The front wall of an engraving machine's control cabinet frames a door and a control panel, and keeps the cabinet square under about 1,200 N of machine, which other members carry. Measured from the cabinet's lower edge and centreline, the cabinet is 622 mm high and 470 mm wide. Its flat side walls end 30 mm behind the front face. The door is 404 × 310 mm with its lower edge at 38 mm; the panel is 404 × 190 mm with its lower edge at 390 mm. Both are centred and lie flush with the front. Latch and hinge pieces are attached behind the wall and need flat land out to 226 mm from the centreline. Hands reach through the openings, in a workshop with metal dust. 150 are needed a year; the deburring drum takes pieces up to 300 mm.

The wall must hold two openings in line and stiffen the box. I make it from one sheet of 1.5 mm DC01, laser cut and bent, because a frame welded from strips would have to be jigged to keep the openings in place.

- Both sides return 30 mm and meet the side walls edge to edge. The welds then lie on the cabinet's flat sides, and the bends stiffen the front corners.
- The openings are 407 × 313 and 407 × 193 mm, which leaves 1.5 mm round door and panel.
- 39 mm of sheet remains between the openings and 31.5 mm beside them. The side lands take the latch pieces, and the strips above and below the door take the hinge pieces.
- The wall is too long for the drum, so its exposed edges are drawn with a 0.3 mm break, done by hand before powder coating.

CAD program (CadQuery, mm):

```python
"""Cabinet front."""

import cadquery as cq

SHEET = 1.5
GAP = 1.5  # round the door and the panel
EDGE_BREAK = 0.3  # on sheets that hands meet and that are too large for the tumbler
CAB_W, CAB_H, CAB_FLANGE = 470, 622, 30
FRONT_W = 404  # door and panel
DOOR_Z = 38
DOOR_H = 310
PANEL_Z = 390
PANEL_H = 190


def cabinet_wall():
    outside = (
        cq.Workplane("XY")
        .box(CAB_W, CAB_FLANGE, CAB_H, centered=(True, False, False))
        .edges("|Z and <Y")
        .fillet(2 * SHEET)
    )
    inside = (
        cq.Workplane("XY", origin=(0, SHEET, 0))
        .box(CAB_W - 2 * SHEET, CAB_FLANGE - SHEET, CAB_H, centered=(True, False, False))
        .edges("|Z and <Y")
        .fillet(SHEET)
    )
    return outside.cut(inside)


def window(width, z, height, r=1):
    return (
        cq.Workplane("XY", origin=(0, 0, z))
        .box(width, SHEET, height, centered=(True, False, False))
        .edges("|Y")
        .fillet(r)
    )


def on_cut_face(edge):
    """True for the edges between a cut face and a skin: neither across the sheet nor along a bend."""
    across = abs(edge.Length() - SHEET) < 0.01
    bend_line = edge.Length() > CAB_H - 1 and edge.Center().y < CAB_FLANGE - 1
    return not across and not bend_line


front = cabinet_wall()
for z, height in ((DOOR_Z, DOOR_H), (PANEL_Z, PANEL_H)):
    front = front.cut(window(FRONT_W + 2 * GAP, z - GAP, height + 2 * GAP))
front = front.edges().filter(on_cut_face).chamfer(EDGE_BREAK)

result = front
```
